The torso frame of a reception robot has two sides. Each side has an upright and, behind it, a sloping brace, both of 20 mm square steel tube. Both are welded to one foot, which is bolted to an aluminium deck.

- Positions along the foot, from the upright's axis: the brace's middle is 180 mm behind, and its slanted end covers 20 × 30 mm.
- The deck is 4 mm thick and can carry M6 pressed-in nuts wherever they are wanted.
- Room: from the tubes' middle line, 22 mm toward the robot's middle and 19 mm outward, where a bracket stands near the rear end; 236 mm behind the upright's axis and 60 mm ahead of it.
- A push on the robot's head lifts the upright with 450 N and presses the brace down with 450 N.
- The frame is oven coated after welding, so the tubes' closed ends must breathe.
- It must come off the deck for repair.
- 20 a year.

The tubes are steel and are welded on, so the foot is mild steel as well: a flat plate of 36 × 280 × 4 mm, laser cut with all its holes. It leaves 8 mm beside each tube for the weld.

The lifting upright decides the thickness. The front pair of screws sits 38 mm ahead of the upright's axis and the rear pair 38 mm behind the brace's, 256 mm apart. The front pair takes 450 × 218/256 = 383 N and the rear pair 67 N. The plate bends most at the upright's rear face, 208 mm from the rear pair, with 67 × 208 = 13.9 N m. A section of 36 × 4 mm has 96 mm³, so the stress is 145 MPa against a yield of 235. At 3 mm it would be 257 MPa, and the plate would yield.

Four 6.6 mm holes take M6 screws. Two more of the same size lie under the tubes and let the air out in the oven.

The part in FreeCAD (millimetres):

```python
"""Frame foot.

The origin is the middle of its underside, 90 mm behind the upright's axis, and +y points to the rear.
UPRIGHT_Y, FOOT_Y and BRACE_FOOT_Y are measured from the robot's wheel axle.
"""

import FreeCAD as App
import Part
from FreeCAD import Vector

UPRIGHT_Y = -40
FOOT, FOOT_Y, FOOT_SCREWS = (36, 280, 4), 50, (18, 256)
BRACE_FOOT_Y = 140
CLEARANCE = {3: 3.4, 4: 4.5, 5: 5.5, 6: 6.6}
SIDES = (1, -1)


def grid(width, length):
    """The corners of a rectangle round the origin."""
    return [(x * width / 2, y * length / 2) for y in SIDES for x in SIDES]


def holes(d, points, depth):
    return [Part.makeCylinder(d / 2, depth + 2, Vector(x, y, -1)) for x, y in points]


def make_frame_foot():
    width, length, thickness = FOOT
    foot = Part.makeBox(width, length, thickness, Vector(-width / 2, -length / 2, 0))
    corners = [e for e in foot.Edges if abs(e.BoundBox.ZLength - thickness) < 0.01]
    foot = foot.makeFillet(5, corners)
    points = [*grid(*FOOT_SCREWS), (0, BRACE_FOOT_Y - FOOT_Y), (0, UPRIGHT_Y - FOOT_Y)]  # screws, and a vent under each tube
    return foot.cut(holes(CLEARANCE[6], points, thickness))


result = make_frame_foot()
Part.show(result)
```
